Design the lid of the connector box at the back of a robot's cast base. The box holds a battery board, an earth bar and the backs of two connectors, and must keep out welding fume and grinding dust. Someone opens it to change the battery.

Datum is the box's milled rim: about 149 × 233 mm outside, with walls 10 to 12 mm wide that can be tapped anywhere along their middle. A soft foam gasket, 2 mm thick when free and 1.3 mm when squeezed, lies on the rim.

A cable shelf sweeps over the box as the robot turns, so nothing may stand more than 18 mm above the rim. The lid bears no load except the gasket's push. 400 a year.

A flat lid is enough here, because the rim is flat and the gasket takes up small errors. I laser-cut it from 2 mm DC01 sheet, tumble it and paint it. At 150 × 234 mm, with 3 mm corners, it covers the whole rim.

The gasket decides the screws. With screws only at the corners, a thin sheet would bow up along the 234 mm sides and let dust in. I use eight M4 screws, two near each side, so no gap between neighbours is longer than 116 mm. Their 4.5 mm holes sit 6 to 6.5 mm in from the edge, over the middle of the walls.

Squeezed gasket, sheet and 4 mm screw heads add up to 1.3 + 2 + 4 = 7.3 mm above the rim, well under the sweeping shelf.

The model, in FreeCAD:

```python
"""Box lid, centred on the origin. Its underside is z = 0, which lies 1.3 mm above the box's rim; BOX_FRONT and BOX_BACK are places on the robot's base."""

import FreeCAD as App
import Part
from FreeCAD import Vector


def grid(xs, ys):
    return tuple((x, y) for x in xs for y in ys)


CLEARANCE = {3: 3.4, 4: 4.5, 5: 5.5, 6: 6.6, 8: 9, 10: 11, 12: 13, 16: 17.5}
BOX_FRONT = -144
BOX_BACK = -294
BOX_W = 234
LID_T = 2
GASKET_GAP = 1.3
BOX_SCREW_X = 68.5
BOX_SCREW_Y = BOX_W / 2 - 6
LID_L = BOX_FRONT - BOX_BACK
LID_SPOTS = grid((-58, 58), (-BOX_SCREW_Y, BOX_SCREW_Y)) + grid((-BOX_SCREW_X, BOX_SCREW_X), (-BOX_SCREW_Y / 3, BOX_SCREW_Y / 3))  # two screws hold each side on the gasket


def rod(d, z0, z1, x, y):
    return Part.makeCylinder(d / 2, z1 - z0, Vector(x, y, z0))


def block(length, width, radius, z0, z1):
    box = Part.makeBox(length, width, z1 - z0, Vector(-length / 2, -width / 2, z0))
    upright = [e for e in box.Edges if e.BoundBox.ZLength > (z1 - z0) / 2]
    return box.makeFillet(radius, upright)


lid = block(LID_L, BOX_W, 3, 0, LID_T)
lid = lid.cut([rod(CLEARANCE[4], -GASKET_GAP, LID_T, x, y) for x, y in LID_SPOTS])

result = lid
Part.show(result)
```
